An FPV camera head is closed by two shells that meet on its vertical middle plane. This one also forms the undriven tilt pivot. Origin: tilt axis on that plane; mm.

- Cheek outside: flat face 13.5 out, pivot ring of 12.7 bore from 13.6 out. The yoke clears a radius of 22 near the seam and 21.1 further out.
- Seven wires leave along the tilt axis. Their plugs, up to 7.6 × 2.5 and 6.8 × 3.8, must pass.
- Servo inside: reaches 10 out.
- Two level boards, 22.5 wide and 1 thick, undersides 8 up and 11.2 down, with edge notches 1.4 wide and 1.6 deep, in line with the tilt axis.
- Upright camera board 20.8 across, front face 24 ahead; 14.4 lens holder before it, with a round-ended lug on each side, 2.9 wide, reaching 8.85 out and 4.3 ahead of the board; 12 lens barrel through the nose. A knock on the lens brings 50 N.
- Antenna jack on the upper board, 11 ahead: 1.6 high base, 5.4 body, 6.35 thread, loaded with 20 N.
- Channel switch on the same board, 10.9 behind: 5.4 long, 7.9 wide, set from above with the head closed.
- Three 1.7 × 8 screws come from the other shell: 19.5 ahead, 9.9 up and down; 16.9 behind.
- Cooling air enters below. Nothing inside may rattle.

The plugs decide the pivot. The wider one measures 8.0 mm on its diagonal, so the journal is hollow, with a 9.4 mm bore and a 12.4 mm outside that runs in the ring with 0.3 mm of play. Both mouths are rounded R1 for the wires.

The shell is half a 41.2 mm ball that runs into a cone, with 1.5 mm walls and its flat 13 mm out. A raised band thickens the wall to 2.4 mm along the seam and fades toward the nose. The lens bore, jack hole, switch window and air gills lie on the seam, so the mould needs no slides for them.

Board slots open with funnels and end in crush ribs that give 0.04 mm a side as the screws close the head. A saddle grips the lens holder. The jack is held by the skin and again just over its base, which keeps the antenna's load off the solder.

A 0.9 mm lip locates the other shell, and three bosses take the screws. Material is ABS, injection moulded.

CAD program (build123d, mm):

```python
"""Left shell. It lies on its seam: origin on the tilt axis, x to the rear, y up, z out from the seam."""

from functools import cache
from math import asin, atan2, cos, degrees, hypot, radians, sin, tan
from build123d import *

WALL = 1.5
RIB, RIB_DRAFT = 1.0, 0.6
CRUSH, LEAD_IN = 0.04, 0.6  # what a gripping rib gives a side as the halves are screwed shut, and the funnel ahead of it
PILOT_D = 1.35
PILOT_DEPTH = 7.8
BOSS_D = 3.8
BULB_R = 20.3
JOURNAL_D = 12.4
JOURNAL_BORE = 9.4
JOURNAL_END = 15.6
JOURNAL_MOUTH_R = 1  # at both ends of the bore
HEAD_R, HEAD_HALF, HEAD_EDGE = 20.6, 13, 2
NOSE_X, NOSE_R, NOSE_BORE, NOSE_EDGE = -35, 7.8, 12.4, 0.4
BAND_UP, BAND_HALF, BAND_EDGE, BAND_FADE = 0.9, 5.8, 2, -31
JACK_DISH_X, JACK_DISH_L, JACK_DISH_W, JACK_DISH_FLOOR = -10.4, 8.8, 7.2, HEAD_R - 0.4
WINDOW_X, WINDOW_L, WINDOW_W = 10.9, 4.6, 7
GILL_MIDDLE, GILL_PITCH, GILLS, GILL_L, GILL_W = 5.3, 3, 4, 9, 1.7  # air inlets under the nose, along it from the ball
GILL_DRAFT = 3  # the least for a shut-off, so that the core's blades stay over 1 thick
HEAD_SCREWS = [(-19.5, 9.9), (-19.5, -9.9), (16.9, 0)]
LIP_T = 0.9
LIP_H = 0.9
LIP_FRONT = -22
BOARD_T, BOARD_PLAY = 1.0, 0.1
TX_Z, POWER_Z, CAMERA_X = 8, -11.2, -23
BOARD_HALF, SLOT_EDGE, SLOT_L, SLOT_RIB, BOARD_KEY, KEY_DEPTH = 11.25, 9, 12, 1.1, 1.4, 1.6
CRUSH_PITCH, CRUSH_W = 9, 0.9
CAMERA_SLOT_EDGE = 7.5
CAMERA_RIB_TOP = 6.5
BUTTRESS_L, BUTTRESS_Y, VEE_ANGLE = 3.2, 2.2, 25
SADDLE_X = -29.6  # round the lens holder
HOLDER_D = 14.4
LUG_R, LUG_D, LUG_H = 7.4, 2.9, 4.3
JACK_X = -11
JACK_D = 6.35
JACK_BODY_D = 5.4
JACK_BASE_H = 1.6
JACK_SADDLE_W, JACK_SADDLE_FOOT = 8.2, 0.6
UP = (Align.CENTER, Align.CENTER, Align.MIN)


def nose_angle(radius, x, r):
    """Half angle of the cone that leaves a ball of that radius and has the radius r at x."""
    return asin(radius / hypot(x, r)) - atan2(r, -x)


CONE = nose_angle(HEAD_R, NOSE_X, NOSE_R)
UNDER_NOSE = Rot(0, 0, -degrees(CONE)) * Pos(-GILL_MIDDLE, -HEAD_R)
HEAD_WEBS = (90 + degrees(CONE), -90 - degrees(CONE), 0)  # from each boss to the nearest wall


def cone_radius(radius, x, angle=CONE):
    return (radius + x * sin(angle)) / cos(angle)


def teardrop(radius, front, angle=CONE):
    """Side view of a ball that runs into the nose cone."""
    x, y, tip = -radius * sin(angle), radius * cos(angle), cone_radius(radius, front, angle)
    with BuildSketch() as outline:
        with BuildLine():
            Polyline((x, y), (front, tip), (front, -tip), (x, -y))
            ThreePointArc((x, -y), (radius, 0), (x, y))
        make_face()
    return outline.sketch


def half_drop(radius, front, angle=CONE):
    """The teardrop turned about the lens axis, on one side of the seam."""
    with BuildPart() as drop:
        with BuildSketch():
            add(teardrop(radius, front, angle))
            split(bisect_by=Plane.ZX)
        revolve(axis=Axis.X, revolution_arc=180)
    return drop.part


def head_body(inset):
    """Half of the head without its band, so much inside the skin."""
    with BuildPart() as body:
        add(half_drop(HEAD_R - inset, NOSE_X + inset))
        split(bisect_by=Plane.XY.offset(HEAD_HALF - inset), keep=Keep.BOTTOM)
        fillet(body.faces().filter_by(Plane.XY).sort_by(Axis.Z)[-1].edges(), HEAD_EDGE - inset)
        if not inset:
            fillet(body.faces().filter_by(Plane.YZ).edges().filter_by(GeomType.CIRCLE), NOSE_EDGE)
    return body.part


@cache
def head_skin():
    """Half of the head with the raised band that runs round it and fades toward the nose."""
    fade = nose_angle(HEAD_R + BAND_UP, BAND_FADE, cone_radius(HEAD_R, BAND_FADE))
    with BuildPart() as band:
        add(half_drop(HEAD_R + BAND_UP, BAND_FADE - 2, fade))
        split(bisect_by=Plane.XY.offset(BAND_HALF), keep=Keep.BOTTOM)
        fillet(band.faces().filter_by(Plane.XY).sort_by(Axis.Z)[-1].edges().filter_by(GeomType.LINE, reverse=True), BAND_EDGE)
    with BuildPart() as skin:
        add(head_body(0))
        add(band.part)
    return skin.part


def head_openings():
    """The lens bore, the hole that clamps the antenna jack in its dish, the window over the channel switch and the air inlets, all on the seam."""
    above = Plane.XZ.offset(-HEAD_R - 2)
    with BuildPart() as openings:
        with BuildSketch(above):
            with Locations((JACK_DISH_X, 0)):
                SlotOverall(JACK_DISH_L, JACK_DISH_W)
        extrude(amount=10.5)
        split(bisect_by=Plane((0, 0, 0), z_dir=(-sin(CONE), cos(CONE), 0)).offset(JACK_DISH_FLOOR))
        with BuildSketch(above):
            with Locations((JACK_X, 0)):
                Circle(JACK_D / 2 - CRUSH)
            with Locations((WINDOW_X, 0)):
                Trapezoid(WINDOW_L + 0.3, WINDOW_W, 88)
            fillet(vertices().filter_by(lambda v: v.X > 0), 0.4)
        extrude(amount=10.5)
        with BuildSketch(Plane.YZ.offset(NOSE_X - 1)):
            Circle(NOSE_BORE / 2)
        extrude(amount=WALL + 1.5)
        with BuildSketch():  # they face the slipstream
            with Locations(UNDER_NOSE):
                with GridLocations(GILL_PITCH, 0, GILLS, 1):
                    Rectangle(GILL_W, 4 * WALL)
        extrude(amount=GILL_L / 2, taper=GILL_DRAFT)
    return openings.part


def lip_outline(play):
    """The lip along the seam; it stops short of the nose and of the openings."""
    with BuildSketch() as lip:
        add(teardrop(HEAD_R - WALL + LIP_T + play, LIP_FRONT - play))
        add(teardrop(HEAD_R - WALL - 1.5 * play, NOSE_X + WALL), mode=Mode.SUBTRACT)
        with Locations((JACK_DISH_X, HEAD_R)):
            Rectangle(JACK_DISH_L + 2.4 - 4 * play, HEAD_R, mode=Mode.SUBTRACT)
        with Locations(UNDER_NOSE):
            Rectangle(GILLS * GILL_PITCH + 1 - 4 * play, 4 * WALL, mode=Mode.SUBTRACT)
        if not play:
            with Locations((WINDOW_X, HEAD_R)):
                Rectangle(WINDOW_L + 1.6, HEAD_R, mode=Mode.SUBTRACT)
    return lip.sketch


def screw_bosses(places, diameter, toward):
    """Bosses that stand on the seam, each tied to the wall by a web that points that way."""
    with BuildPart() as bosses:
        with BuildSketch():
            with Locations(*places):
                Circle(diameter / 2)
        extrude(amount=BULB_R, taper=-RIB_DRAFT)
        with BuildSketch():
            for place, angle in zip(places, toward):
                with Locations(Location(place, angle)):
                    Rectangle(4.5, 1.4 * RIB, align=(Align.MIN, Align.CENTER))
        extrude(amount=BULB_R, taper=-RIB_DRAFT)
    return bosses.part


def pilot_holes(places, mouth=0.0, depth=PILOT_DEPTH):
    """Cored holes for tapping screws, at their size half way down, each with a lead-in."""
    draft = depth / 2 * tan(radians(RIB_DRAFT))
    with BuildPart() as holes:
        with Locations(*[(x, y, mouth) for x, y in places]):
            Cone(PILOT_D / 2 + draft, PILOT_D / 2 - draft, depth, align=UP)
            Cone(PILOT_D / 2 + 0.3, PILOT_D / 2 - 0.1, 0.4, align=UP)
    return holes.part


def funnel(gap, mouth, length):
    """The room for a board's edge: a slot along x that opens out toward the seam."""
    with BuildPart() as slot:
        with BuildSketch(Plane.YZ):
            half = [(gap / 2 + 2 * LEAD_IN, mouth - LEAD_IN), (gap / 2, mouth + LEAD_IN), (gap / 2, HEAD_HALF)]
            Polygon(*half, *[(-y, z) for y, z in reversed(half)], align=None)
        extrude(amount=length / 2, both=True)
    return slot.part


def shelf_slot():
    """Takes the side of a board that lies across the head: two pairs of crush ribs grip it, a pointed key enters its notch."""
    gap, key, tip = BOARD_T + 2 * BOARD_PLAY, BOARD_KEY / 2 - BOARD_PLAY, BOARD_HALF - KEY_DEPTH + 0.25
    with BuildPart() as slot:
        with BuildSketch(Plane.XY.offset(SLOT_EDGE)):
            Rectangle(SLOT_L, gap + 2 * SLOT_RIB)
        extrude(amount=HEAD_HALF - 1 - SLOT_EDGE, taper=-RIB_DRAFT)
        add(funnel(gap, SLOT_EDGE, SLOT_L + 1), mode=Mode.SUBTRACT)
        with BuildSketch(Plane.XY.offset(SLOT_EDGE + LEAD_IN / 2)):
            with GridLocations(CRUSH_PITCH, 0, 2, 1):
                Rectangle(CRUSH_W, gap + 2 * LEAD_IN)
        extrude(amount=HEAD_HALF - 1.5 - SLOT_EDGE)
        add(funnel(BOARD_T - 2 * CRUSH, SLOT_EDGE + LEAD_IN / 2, SLOT_L + 1), mode=Mode.SUBTRACT)
        with BuildSketch(Plane.XZ):
            half = [(key - 0.35, tip), (key, tip + LEAD_IN), (key, HEAD_HALF - 1.2)]
            Polygon(*half, *[(-x, z) for x, z in reversed(half)], align=None)
        extrude(amount=gap / 2 + LEAD_IN, both=True)
    return slot.part


def camera_seat():
    """Half of the camera's clamp. A saddle grips the lens holder's front and a vee its lug, which keeps it upright;
    the board is gripped between the vee's rib and two buttresses, which bear a knock on the lens."""
    middle, lug, vee = CAMERA_X - BOARD_T / 2, LUG_D / 2 - CRUSH, radians(VEE_ANGLE)
    seat = HOLDER_D / 2 - (CAMERA_X - BOARD_T - SADDLE_X) * tan(radians(RIB_DRAFT)) - CRUSH
    with BuildPart() as ribs:
        with BuildSketch(Plane.XY.offset(CAMERA_SLOT_EDGE)):
            with Locations((middle, 0)):
                Rectangle(BOARD_T / 2 + SLOT_RIB, 2 * CAMERA_RIB_TOP, align=(Align.MAX, Align.CENTER))
                with GridLocations(0, 2 * BUTTRESS_Y, 1, 2):
                    Rectangle(BOARD_T / 2 + BUTTRESS_L, RIB, align=(Align.MIN, Align.CENTER))
        extrude(amount=4.5, taper=-RIB_DRAFT)
        with Locations(Location((middle, 0, 0), 90)):
            add(funnel(BOARD_T - 2 * CRUSH, CAMERA_SLOT_EDGE, HEAD_R), mode=Mode.SUBTRACT)
        with BuildSketch(Plane.YZ.offset(middle)):
            half = [((lug - rise * sin(vee)) / cos(vee), LUG_R + rise) for rise in (0, LUG_D / 2 + 0.2)]
            Polygon(*half, *[(-y, z) for y, z in reversed(half)], align=None)
        extrude(amount=-LUG_H, mode=Mode.SUBTRACT)
        with BuildSketch():
            with Locations((SADDLE_X, seat)):
                Trapezoid(1.5 * RIB, 1.8, 82, rotation=180, align=(Align.CENTER, Align.MAX))
        revolve(axis=Axis.X, revolution_arc=180)
    return ribs.part


def jack_saddle():
    """Grips the antenna jack just over its base; with the hole in the skin it takes the antenna's leverage off the board."""
    over_base = TX_Z + BOARD_T + JACK_BASE_H + 0.2
    with BuildPart() as saddle:
        with BuildSketch(Plane.XY.offset(JACK_SADDLE_FOOT)):
            with Locations((JACK_X, over_base + RIB / 2)):
                Rectangle(JACK_SADDLE_W, RIB)
        extrude(amount=HEAD_HALF - 1 - JACK_SADDLE_FOOT, taper=-RIB_DRAFT)
        with BuildSketch(Plane.ZX.offset(over_base - RIB)):
            with Locations((0, JACK_X)):
                Circle(JACK_BODY_D / 2 - CRUSH)
        extrude(amount=3 * RIB, mode=Mode.SUBTRACT)
    return saddle.part


@cache
def head_ribs():
    """What holds the boards, the camera and the antenna jack, alike in both shells."""
    with BuildPart() as ribs:
        with Locations(*[(0, z + BOARD_T / 2) for z in (TX_Z, POWER_Z)]):
            add(shelf_slot())
        add(camera_seat())
        add(jack_saddle())
    return ribs.part


def head_half(inner):
    """The hollow half head with its board slots and that piece's bosses standing in it."""
    with BuildPart() as room:
        add(head_body(WALL))
        add(head_ribs(), mode=Mode.SUBTRACT)
        add(inner, mode=Mode.SUBTRACT)
    with BuildPart() as half:
        add(head_skin())
        add(room.part, mode=Mode.SUBTRACT)
        add(head_openings(), mode=Mode.SUBTRACT)
    return half.part


with BuildPart() as shell:
    add(head_half(screw_bosses(HEAD_SCREWS, BOSS_D, HEAD_WEBS)))
    add(pilot_holes(HEAD_SCREWS), mode=Mode.SUBTRACT)
    with BuildSketch():
        add(lip_outline(0))
    extrude(amount=-LIP_H)
    # The hollow journal that carries the wires; it runs in the idle cheek on silicone grease
    with Locations((0, 0, HEAD_HALF)):
        Cylinder(JOURNAL_D / 2, JOURNAL_END - HEAD_HALF, align=UP)
    chamfer(shell.edges().filter_by(GeomType.CIRCLE).sort_by(Axis.Z)[-1], 0.3)
    with BuildSketch(Plane.XY.offset(HEAD_HALF - WALL)):
        Circle(JOURNAL_BORE / 2)
    extrude(amount=JOURNAL_END, taper=RIB_DRAFT, mode=Mode.SUBTRACT)
    fillet(shell.edges(Select.LAST).filter_by(GeomType.CIRCLE), JOURNAL_MOUTH_R)

result = shell.part
```
